In a pool cleaner's neck, two pinned pivots bend 22° each way. Each pivot has two of these soft faces, one on either side, which close the gap and cushion the full bend. Datum: the pivot; heights run away from the facing part, in mm.

- First seat, on an end ring: a spigot of radius 17.4 from height 6.4 up, facing a ball of radius 16.5 centred on the pivot. The ball ends at height 10.2, and its bore there is 25 across. The ball must be wiped watertight.
- Second seat, on the middle ring: a tube of radius 16.6.
- Both seats lie in a rim of about 27.9 inner and 30.2 outer radius, with a web or floor beyond height 10.8. Between seat and rim the rings are hollow. The rim's end falls away by 10.5° on both sides of the pivot axis, from height 2.3, with a blend of radius 40 between the slopes.
- Pins of radius 3.2 cross on the pivot axis. Ears, 11 wide, lie at radius 19.3 to 21.5 on that axis.
- A hose pulling 60 N square to the neck, 97 from the pivot, presses the faces with about 190 N at their rim.
- Suction 0.3 bar, chlorine, sun.
- 160,000 a year.

One shape serves all four places, so a single mould makes 160,000 a year. It is injection moulded in TPE of 55 Shore A.

The face falls away by 10.5° on both sides of the pivot axis and starts 0.3 mm from it. Two such faces meet at about 22° and stop the bend. The face is 2 mm thick, and only the hard ring's rim, 2.3 mm wide, lies behind it: some 210 mm² on one side. The 190 N at the rim equals some 310 N at the middle of this strip, about 18.5 mm from the axis, or 1.5 MPa.

Under that pressure each face gives some 0.6 mm at the rim, and the neck bends about 2° past 22°. The lip's middle then reaches height 10.5 on the ball, and its upper edge 10.8. On a ball that ends at 10.2 the joint can leak under the full pull, and the lip can't sit much lower, since the groove for the pins reaches height 3.45. So the middle ring's designer is asked to carry the ball on to height 11.2 and to narrow its bore from 25 to 23 mm, which leaves a wall of 0.6 mm at the ball's end. The whole lip then stays on the ball, with 0.4 mm to spare, and this seal keeps its shape.

Inside, a lip at height 4.4 is 0.2 mm smaller in radius than the ball and wipes it. Above the lip a short boot grips the spigot, where a bead stretched by 3 % keeps it from creeping off. On the middle ring the lip stretches over the tube by about 6 % and holds the seal there. A raised ring, 55.9 mm across, centres it in the rim.

Two slots, 14 mm wide, let the ears through, and a cross groove clears the pins.

The model, in FreeCAD:

```python
"""Joint seal. One soft face of the flexible joint, 55 Shore A, about its pivot: its lip grips the ball, and it cushions the full bend."""

import math
import FreeCAD as App
import Part
from FreeCAD import Vector

NECK_R = 30.5
BELL_R = 27.8
GABLE, GABLE_GAP, GABLE_BLEND, FACE_T = 10.5, 0.3, 40, 2  # the soft faces fall away from the pivot, and meet at the full bend
BALL_R = 16.5
TRUNNION_ROOT_R = 3.2
EAR_X = 19.3
EAR_T = 2.2
EAR_R = 5.5
LIP_AT, LIP_BITE, SEAT_AT, SEAT_R, BOOT_L, BOOT_GRIP, BOOT_BEAD = 4.4, 0.2, 6.4, 17.4, 10.8, 0.2, 0.5  # the joint seal, from its pivot


def tan(degrees):
    return math.tan(math.radians(degrees))


def oblong(u, v, length, width, radius, z, grow=0.0):
    """The outline at height z of a rounded rectangle about (u, v), grown outward."""
    du, dv = length / 2 - radius, width / 2 - radius
    r = radius + grow
    arcs = [
        Part.makeCircle(r, Vector(u + i * du, v + j * dv, z), Vector(0, 0, 1), start, start + 90)
        for i, j, start in ((1, 1, 0), (-1, 1, 90), (-1, -1, 180), (1, -1, 270))
    ]
    edges = []
    for this, following in zip(arcs, arcs[1:] + arcs[:1]):
        edges += [this, Part.makeLine(this.valueAt(this.LastParameter), following.valueAt(following.FirstParameter))]
    return Part.Wire(edges)


def turned(profile):
    """The solid of a profile of (radius, height) about the z axis."""
    points = [Vector(r, 0, z) for r, z in profile]
    face = Part.Face(Part.makePolygon(points + points[:1]))
    return face.revolve(Vector(0, 0, 0), Vector(0, 0, 1), 360)


def gable(lift, blend=None):
    """All that lies beyond a face which falls away from a pivot (the x axis) toward +z."""
    rise = lift + 40 * tan(GABLE)
    outer = [Vector(-40, 40, rise), Vector(-40, 40, 40), Vector(-40, -40, 40), Vector(-40, -40, rise)]
    if blend:
        y = blend * math.sin(math.radians(GABLE))
        z = lift + y * tan(GABLE)
        low = lift + blend / math.cos(math.radians(GABLE)) - blend
        first, last = Vector(-40, y, z), Vector(-40, -y, z)
        sides = Part.makePolygon([first] + outer + [last])
        arc = Part.Arc(last, Vector(-40, 0, low), first).toShape()
        wire = Part.Wire(sides.Edges + [arc])
    else:
        ridge = Vector(-40, 0, lift)
        wire = Part.makePolygon([ridge] + outer + [ridge])
    return Part.Face(wire).extrude(Vector(80, 0, 0))


def under_seal():
    return gable(GABLE_GAP + FACE_T, GABLE_BLEND)


def on_ball(z):
    return (math.sqrt(BALL_R ** 2 - z * z) - LIP_BITE, z)


boot = [(SEAT_R - BOOT_GRIP, SEAT_AT), (SEAT_R - BOOT_GRIP, BOOT_L - 2), (SEAT_R - BOOT_BEAD, BOOT_L - 1.3), (SEAT_R - BOOT_BEAD + 0.05, BOOT_L - 0.7), (SEAT_R + 0.2, BOOT_L)]  # its bead is stretched 3 % over the end ring's spigot
bore = [(BALL_R + 0.9, -1), (BALL_R + 0.5, LIP_AT - 1.4), on_ball(LIP_AT - 0.4), on_ball(LIP_AT + 0.4), (BALL_R - 0.2, SEAT_AT), *boot]

seal = Part.makeCylinder(NECK_R - 0.2, BOOT_L + 1, Vector(0, 0, -1)).cut(under_seal())
rim = turned([(BELL_R - 1.7, 0), (BELL_R + 0.15, 0), (BELL_R - 0.05, BOOT_L), (BELL_R - 1.5, BOOT_L)]).cut(gable(GABLE_GAP + 2 * FACE_T, GABLE_BLEND))  # sits in the ring's rim
sleeve = Part.makeCone(EAR_X + 0.1, EAR_X + 0.1 - (BOOT_L + 1) * tan(1), BOOT_L + 1, Vector(0, 0, -1))
seal = seal.fuse(rim).fuse(sleeve).removeSplitter()
seal = seal.common(gable(GABLE_GAP))
seal = seal.cut(turned([(0, -1), *bore, (0, BOOT_L)]))
seal = seal.cut(Part.makeCylinder(TRUNNION_ROOT_R + 0.25, 2 * EAR_X, Vector(EAR_X, 0, 0), Vector(-1, 0, 0)))

ear = (EAR_X + EAR_T, 0, 2 * EAR_T + 0.6, 2 * EAR_R + 3, 1)
pocket = Part.makeLoft([oblong(*ear, -1), oblong(*ear, BOOT_L + 1, (BOOT_L + 2) * tan(0.6))], True, True)
for angle in (0, 180):
    seal = seal.cut(pocket.rotated(Vector(0, 0, 0), Vector(0, 0, 1), angle))

result = seal
Part.show(result)
```
